This plate carries a cleaning robot's cabinet: tanks, pumps and, through four posts, its arm. Datum: the robot's middle, x forward, y left, in mm.

- Below: 30 mm pillars, threaded M8, at x -245 and 190, y ±158.
- Above: 40 mm square posts at x -296 and 224, y ±166, threaded M6 12 mm either side in y.
- M4 fixings from above: (-140, ±133), (60, ±133), (-211, ±166), (168, ±166); x 163: y -129, 25, 40, 130; x 222: y 15, 69, 81, 131; x 210: y -88, -36.
- Sensors below: (50, ±171), (-170, ±171), (-301, ±80), (241, ±162), each on two M3 screws 30 apart along the nearest edge.
- Passages: 20 mm at (-298, -124) and (-298, 120); 72 x 22 at (110, 165).
- On the plate, under tanks and pumps: a drip tray of 1.5 mm stainless steel, x -314 to 246, y ±144. All M4 fixings but those at y ±166 go through it.

Front posts press 700 N each, rear ones 300 N. Panels stand at x -316 and 262, y ±186. Wet. 60 a year.

Nearly everything here is a hole in a flat plate, so I laser-cut it from 6061 and powder coat it against the wet.

The thickness is 6 mm for two reasons. It gives the M4 fixings six millimetres of thread, so nobody has to hold nuts underneath. It also bridges the offset between posts and pillars. A front post's centre is 20 mm from the edge of its pillar: 700 N x 20 mm on a 40 mm wide strip (240 mm³) is 58 MPa. A rear post has 37 mm but only 300 N, which gives 46 MPa. The alloy yields at about 276 MPa.

The outline is 565 x 370 mm with 10 mm corners, 1 mm clear of the side and rear panels. Four windows, two of 115 x 85 and two of 150 x 85 mm, take out 0.7 kg where no fixing lands. Their 20 mm corners keep cracks from starting.

CAD program (build123d, mm):

```python
"""Cabinet floor."""

from build123d import *

REAR = -320
HALF = 190
PANEL = 4
INSIDE = HALF - PANEL
RECESSES = (-211, 157)
LOW_SCREW = (168, 358)
SPACERS = [(x, y) for x in (-245, 190) for y in (-158, 158)]
SENSOR_SCREWS = 30
FLOOR_SENSORS = [(50, 171, 90), (-170, 171, 90), (-301, 80, 180), (-301, -80, 180), (-170, -171, -90), (50, -171, -90), (241, -162, 0), (241, 162, 0)]  # x, y, and the way that it looks
FLOOR_Z, FLOOR_T, FLOOR_X = 308, 6, (REAR + PANEL + 1, 250)
FLOOR_TOP = FLOOR_Z + FLOOR_T
PROFILE = 40
PORT_OFFSET = 12
POST_X = (REAR + PANEL + PROFILE / 2, 224)
POST_Y = INSIDE - PROFILE / 2
RISER, RISER_SLOT, DRAIN_HOLE, DRAIN_HOLE_D = (110, 165), (72, 22), (-298, -124), 20  # where the harness and the drain hose pass the floor
TRAY_DRAIN = (-298, 120)
TANK_HALF = 120
STRAP_X = (-140, 60)
STRAP_Y = TANK_HALF + 13
WET_UNITS = {"Jet pump": (163, -52, 70, 140, 74), "Drain pump": (163, 85, 56, 76, 58), "Dosing pump": (222, 42, 36, 40, 52), "Electrolysis cell": (222, 106, 36, 36, 150)}
EAR = 7
MANIFOLD_AT = (222, -62)
VALVE_PITCH = 26
CLEAR = {3: 3.4, 4: 4.5, 5: 5.5, 6: 6.6, 8: 9, 10: 11}
CUT = Mode.SUBTRACT
DOWN = (Align.CENTER, Align.CENTER, Align.MAX)
FLIP = Rot(180, 0, 0)


def outline(points, plane=Plane.XY):
    """A face through points (u, v) or (u, v, corner radius)."""
    with BuildSketch() as sketch:
        with BuildLine():
            Polyline(*[p[:2] for p in points], close=True)
        make_face()
        for u, v, *r in points:
            if r and r[0]:
                fillet(sketch.vertices().sort_by_distance((u, v, 0))[0], r[0])
    return plane * sketch.sketch.face()


def rounded(u0, u1, v0, v1, r, plane=Plane.XY):
    return outline([(u0, v0, r), (u1, v0, r), (u1, v1, r), (u0, v1, r)], plane)


def block(x0, x1, y0, y1, z0, z1, r=0, mode=Mode.ADD):
    extrude(rounded(x0, x1, y0, y1, r, Plane.XY.offset(z0)), z1 - z0, dir=(0, 0, 1), mode=mode)


def drill(places, d, depth):
    """Holes that go down each place's z axis."""
    with Locations(*places):
        with Locations((0, 0, 1)):
            Cylinder(d / 2, depth + 1, align=DOWN, mode=CUT)


def on_top(points, z):
    return [Pos(x, y, z) for x, y in points]


def riser_slot(more, z):
    """The harness's way through the cabinet's floor."""
    (x, y), (length, width) = RISER, RISER_SLOT
    return rounded(x - length / 2 - more, x + length / 2 + more, y - width / 2 - more, y + width / 2 + more, 8 + more, Plane.XY.offset(z))


def sensor_places():
    return [Pos(x, y, FLOOR_Z) * Rot(0, 0, way) for x, y, way in FLOOR_SENSORS]


def sensor_ears(z):
    return [Pos(0, y, z) * FLIP for y in (-SENSOR_SCREWS / 2, SENSOR_SCREWS / 2)]


def sensor_screws(z):
    return [place * ear for place in sensor_places() for ear in sensor_ears(z)]


POSTS = [(x, y) for x in POST_X for y in (-POST_Y, POST_Y)]
POST_PORTS = [(x, y + dy) for x, y in POSTS for dy in (-PORT_OFFSET, PORT_OFFSET)]
BRACKET_X = (RECESSES[0], LOW_SCREW[0])
BRACKET_FOOT = INSIDE - 20


def ears(unit):
    x, y, _, width, _ = unit
    return [(x, y - width / 2 - EAR), (x, y + width / 2 + EAR)]


def tray_screws():
    """Tank straps, pumps, cell and manifold are screwed through the drip tray into the floor."""
    straps = [(x, y) for x in STRAP_X for y in (-STRAP_Y, STRAP_Y)]
    return straps + [p for unit in WET_UNITS.values() for p in ears(unit)] + [(MANIFOLD_AT[0] + x, MANIFOLD_AT[1] + y) for x, y in MANIFOLD_SCREWS]


MANIFOLD_SCREWS = ((-12, -VALVE_PITCH), (-12, VALVE_PITCH))

with BuildPart() as floor:
    block(*FLOOR_X, 1 - INSIDE, INSIDE - 1, FLOOR_Z, FLOOR_TOP, 10)
    for x0, x1 in ((-215, -100), (-60, 90)):  # lightening windows under the drip tray
        for y0, y1 in ((-100, -15), (15, 100)):
            block(x0, x1, y0, y1, FLOOR_Z, FLOOR_TOP, 20, CUT)
    extrude(riser_slot(0, FLOOR_Z), FLOOR_T, dir=(0, 0, 1), mode=CUT)
    drill(on_top(POST_PORTS, FLOOR_TOP), CLEAR[6], FLOOR_T)
    drill(on_top([DRAIN_HOLE, TRAY_DRAIN], FLOOR_TOP), DRAIN_HOLE_D, FLOOR_T)
    drill(on_top(SPACERS, FLOOR_TOP), CLEAR[8], FLOOR_T)
    drill(sensor_screws(0), 3, FLOOR_T)
    drill(on_top(tray_screws() + [(x, y) for x in BRACKET_X for y in (-BRACKET_FOOT, BRACKET_FOOT)], FLOOR_TOP), 4, FLOOR_T)

result = floor.part
```
